- One of four adjustable feet under a 23.5 kg benchtop spin coater. Turning the foot by hand levels the machine.
- Heights in mm from the bench.
- Stem: an M8 screw hanging from the cabinet, permanently fixed in the foot. Its end is 7.6 above the bench.
- Cabinet underside: adjustable from 21.5 to 31.5. A lock nut 4 thick sits on the stem against it, and the foot must still fit below that nut at the lowest setting.
- Rubber pad: 50 across, 3 thick, between foot and bench.
- Load: a hand may press on the machine with 150 N. Before levelling, two feet may carry everything, with the hand over one of them: 23.5 x 9.81 / 2 + 150 = 265 N.
- Spills of acetone, isopropanol, PGMEA and resist may run over it. It is in plain view.
- Needed: 800 a year.

At the lowest setting 21.5 - 4 = 17.5 mm is left under the lock nut. The foot is 17 mm high and its pad stands out 0.5 mm, which uses all of it.

It is round and has a thread on its axis, so it is turned from 6061 bar and polished. Mild steel would need a coating against rust where spills run over it.

The pad sits in a recess 50.4 mm across and 2.5 mm deep. The rim round it takes the side push when the machine is shoved along the bench, so the glue is not left to do it alone. Under 265 N the pad sees 265 / 1,963 mm² = 0.13 MPa.

A 16 mm boss in the middle brings the thread up to full height, and the stem engages about 10 mm of it. From the boss the top slopes down to a rounded shoulder, so liquid runs off outward. The 60 mm rim gives the fingers something to turn.

CAD program (OpenSCAD, mm):

```openscad
// Foot. z = 0 is the underside of its rim, 0.5 above the bench.

$fn = 192;

FOOT_D = 60;
FOOT_H = 17;
FOOT_RIM_H = 3.5;
PAD_D = 50;
PAD_T = 3;
PAD_PROUD = 0.5;
STEM_D = 8;
FOOT_SHOULDER = [28, 9, 4];  // the shoulder's radius, height and round
FOOT_DOME_H = 15;
FOOT_BOSS_D = 16;
eps = 0.01;

rim = FOOT_D / 2;
boss = FOOT_BOSS_D / 2;
pad = PAD_D / 2 + 0.2;
recess = PAD_T - PAD_PROUD;

function xy(p) = [p[0], p[1]];
function unit(v) = v / norm(v);

// The arc that rounds the outer corner b between a and c, counter-clockwise.
function fillet(a, b, c, r, steps = 16) =
    let (
        u = unit(a - b),
        v = unit(c - b),
        half = acos(u * v) / 2,
        centre = b + unit(u + v) * r / sin(half),
        start = atan2(u[0], -u[1]),
        sweep = 180 - 2 * half
    )
    [for (i = [0 : steps])
        let (t = start + sweep * i / steps)
        centre + r * [cos(t), sin(t)]];

// Half the section of a turned piece, as radius and height, counter-clockwise;
// a third number rounds that corner.
module profile(corners) {
    n = len(corners);
    polygon([for (i = [0 : n - 1])
        each len(corners[i]) == 3
            ? fillet(xy(corners[(i + n - 1) % n]), xy(corners[i]),
                     xy(corners[(i + 1) % n]), corners[i][2])
            : [corners[i]]]);
}

module foot() {
    difference() {
        rotate_extrude()
            profile([
                [0, recess], [pad, recess], [pad, 0],
                [rim, 0, 0.8], [rim, FOOT_RIM_H], FOOT_SHOULDER,
                [boss, FOOT_DOME_H], [boss, FOOT_H], [0, FOOT_H]
            ]);
        translate([0, 0, -eps])
            cylinder(d = STEM_D, h = FOOT_H + 2 * eps);  // M8 through
    }
}

foot();
```
